- Needed: 20,000 a year, four to a lathe chuck, at 90 degrees to each other.
- Job: grip bars from 8 mm, discs to 110 mm and rings from inside. One jaw does all of it, running in its slot either way round.
- Slot, in depths from the chuck's face: 18 mm wide to 4 deep, 10 mm between two ribs from 4 to 12.5, then 18.5 mm wide to a ledge at 20.5. Rib roots have 0.5 mm radii.
- Screw below: axis 25.5 deep, left-hand square thread, 3 mm pitch, crest 18.92 mm, root 15.5 mm, tooth 1.4 mm wide. At the widest grip only its outer 18 mm is in mesh.
- Load: 8 kN at the work, about 11 kN at the thread.
- Room: 34 mm in front of the face, 95 mm from the chuck's axis.
- Rough or finished work, coolant and swarf.

Work and thread both wear this piece, so it is 42CrMo4, hardened and ground. At 20,000 a year, forging dies pay, and they form the steps.

The grooves are 8.54 mm high for 0.04 mm play on the ribs, and their outer edges are chamfered 0.6 mm to clear the rib roots. The half nut underneath has its thread gaps spaced alike from both ends, so the jaw meshes either way round. With five full teeth of about 23 mm² in mesh, 11 kN gives 96 MPa.

At 54 mm long, it reaches 79 mm from the axis on a 50 mm bar. Both ends are bevelled to a 5 mm nose, so four jaws close on an 8 mm bar without touching each other. The noses are hollow, so that bars over 20 mm across seat on two edges, and serrated for rough work.

Two 8 mm steps with hollow faces hold discs, or rings when the jaw is reversed. Each tread has a raised land next to the step, and a groove at the foot lets the grinding wheel run out.

CAD program (CadQuery, mm):

```python
"""Jaw. Heights count from the chuck's face, lengths from the low nose."""

from math import sqrt
import cadquery as cq

EDGE = 0.5  # the run-out's cut starts this far in front of the riser
CORNER_R = 0.5  # loaded inside corners of ribs and guide grooves
SLOT_W = 18
RIB_GAP = 10
RIB_TOP, RIB_BOTTOM, LEDGE = -4, -12.5, -20.5  # the ledges reach over the screw and hold it down
SCREW_Z = -25.5
GUIDE_PLAY = 0.04
GUIDE_CHAMFER = 0.6  # on the jaw, clear of the ribs' root radii, in place of a relief notch in the slot
PITCH, THREAD_GAP, ROOT_D = 3, 1.6, 15.5
JAW_L, JAW_W, WEB_W, JAW_FOOT = 54, SLOT_W - GUIDE_PLAY, RIB_GAP - 2 * CORNER_R, LEDGE + 0.5
GROOVE = (RIB_BOTTOM - GUIDE_PLAY / 2, RIB_TOP + GUIDE_PLAY / 2)  # flanks of the guide grooves
NOSE_W, NOSE_R, JAW_CHAMFER = 5, 10, 1
BEVEL = (JAW_W - NOSE_W) / 2
NOSE_CENTRE = sqrt(NOSE_R**2 - (NOSE_W / 2) ** 2)  # of the hollow, beyond each end
LOW, STEP, RELIEF = 6, 8, 0.6
JAW_TOP = LOW + 2 * STEP
LANDS = [(8.5, LOW), (26, LOW + STEP)]  # raised seats for the work: start, height
RISERS = [(18, LOW + STEP - RELIEF), (36, JAW_TOP)]  # gripping arcs, likewise
STEP_RS = (35, 50)  # of each step's land and riser: the middle of the work that it holds
RISER_GROOVE, RISER_GROOVE_UP, UNDERCUT = 1, 4.5, 1.2
SERRATION, SERRATION_PITCH = 1.2, 5
SERRATIONS = [(0, -9, 3), (JAW_L, -12, 7)]  # nose, lowest groove, count
NUT_MINOR, NUT_MAJOR, NUT_END_D = 16, 19.4, 19.5  # half nut for the screw
NUT_GAPS = [JAW_L / 2 + PITCH * i for i in range(-7, 8)]  # alike from both ends, so that the jaw reverses


def thread_groove(inner_d, outer_d):
    """One turn of a left-hand square groove about z, starting on +x."""
    depth = (outer_d - inner_d) / 2
    helix = cq.Wire.makeHelix(PITCH, PITCH, inner_d / 2, lefthand=True)
    return (
        cq.Workplane("XZ")
        .center(inner_d / 2 + depth / 2, 0)
        .rect(depth, THREAD_GAP)
        .sweep(helix, isFrenet=True)
    )


def step_r(start):
    return STEP_RS[start > RISERS[0][0]]


def jaw_level(start, height):
    """The jaw's outline behind one arc, from the foot up to a chamfered tread."""
    side, tip, hollow = JAW_W / 2, NOSE_W / 2, NOSE_R - NOSE_CENTRE
    outline = (
        cq.Workplane("XY")
        .moveTo(JAW_L - BEVEL, -side)
        .lineTo(JAW_L, -tip)
        .threePointArc((JAW_L - hollow, 0), (JAW_L, tip))
        .lineTo(JAW_L - BEVEL, side)
    )
    if start:
        r = step_r(start)
        corner = start - r + sqrt(r**2 - side**2)
        outline = outline.lineTo(corner, side).threePointArc((start, 0), (corner, -side))
    else:
        outline = (
            outline.lineTo(BEVEL, side)
            .lineTo(0, tip)
            .threePointArc((hollow, 0), (0, -tip))
            .lineTo(BEVEL, -side)
        )
    plan = cq.Sketch().face(outline.close().val())
    if (start, height) in RISERS:
        plan = plan.vertices("<X").chamfer(JAW_CHAMFER).reset()
    return (
        cq.Workplane("XY", origin=(0, 0, JAW_FOOT))
        .placeSketch(plan)
        .extrude(height - JAW_FOOT)
        .faces(">Z")
        .edges()
        .chamfer(JAW_CHAMFER)
    )


side, web, c = JAW_W / 2, WEB_W / 2, GUIDE_CHAMFER
low, high = GROOVE
groove = thread_groove(ROOT_D, NUT_MAJOR).rotate((0, 0, 0), (0, 1, 0), 90)

jaw = jaw_level(0, LOW - RELIEF)
for level in [*LANDS, *RISERS]:
    jaw = jaw.union(jaw_level(*level))

for (start, _), (_, tread) in zip(RISERS, LANDS):  # a grip groove and a run-out in each riser
    r = step_r(start)
    jaw = jaw.cut(
        cq.Workplane("XZ", origin=(start - r, 0, 0))
        .polyline([(r - EDGE, tread), (r + UNDERCUT, tread), (r - EDGE, tread + UNDERCUT + EDGE)])
        .close()
        .pushPoints([(r, tread + RISER_GROOVE_UP)])
        .polygon(4, 2 * RISER_GROOVE)
        .revolve(360, (0, 0), (0, 1))
        if False
        else cq.Workplane("XZ", origin=(start - r, 0, 0))
        .polyline([(r - EDGE, tread), (r + UNDERCUT, tread), (r - EDGE, tread + UNDERCUT + EDGE)])
        .close()
        .pushPoints([(r, tread + RISER_GROOVE_UP)])
        .polygon(nSides=4, diameter=2 * RISER_GROOVE)
        .revolve(360, (0, 0), (0, 1))
    )

# serrations across both noses
serrations = [(x, lowest + SERRATION_PITCH * i) for x, lowest, count in SERRATIONS for i in range(count)]
jaw = jaw.cut(
    cq.Workplane("XZ")
    .pushPoints(serrations)
    .polygon(nSides=4, diameter=2 * SERRATION)
    .extrude(JAW_W, both=True)
)

# guide grooves and the hollow of the half nut
guide = (
    cq.Workplane("YZ")
    .polyline([(side, low - c), (side, high + c), (side - c, high), (web, high), (web, low), (side - c, low)])
    .close()
    .extrude(JAW_L)
    .edges("|X")
    .edges("<Y")
    .fillet(CORNER_R)
)
hollow = cq.Workplane("YZ", origin=(0, 0, SCREW_Z)).circle(NUT_MINOR / 2).extrude(JAW_L)
jaw = jaw.cut(guide).cut(guide.mirror("XZ")).cut(hollow)

for x in NUT_GAPS:  # its thread
    jaw = jaw.cut(groove.translate((x - PITCH / 2, 0, SCREW_Z)))
for x in (0, JAW_L):  # no part teeth under the bevels
    jaw = jaw.cut(
        cq.Workplane("YZ", origin=(x, 0, SCREW_Z)).circle(NUT_END_D / 2).extrude(NUT_GAPS[0], both=True)
    )

result = jaw
```
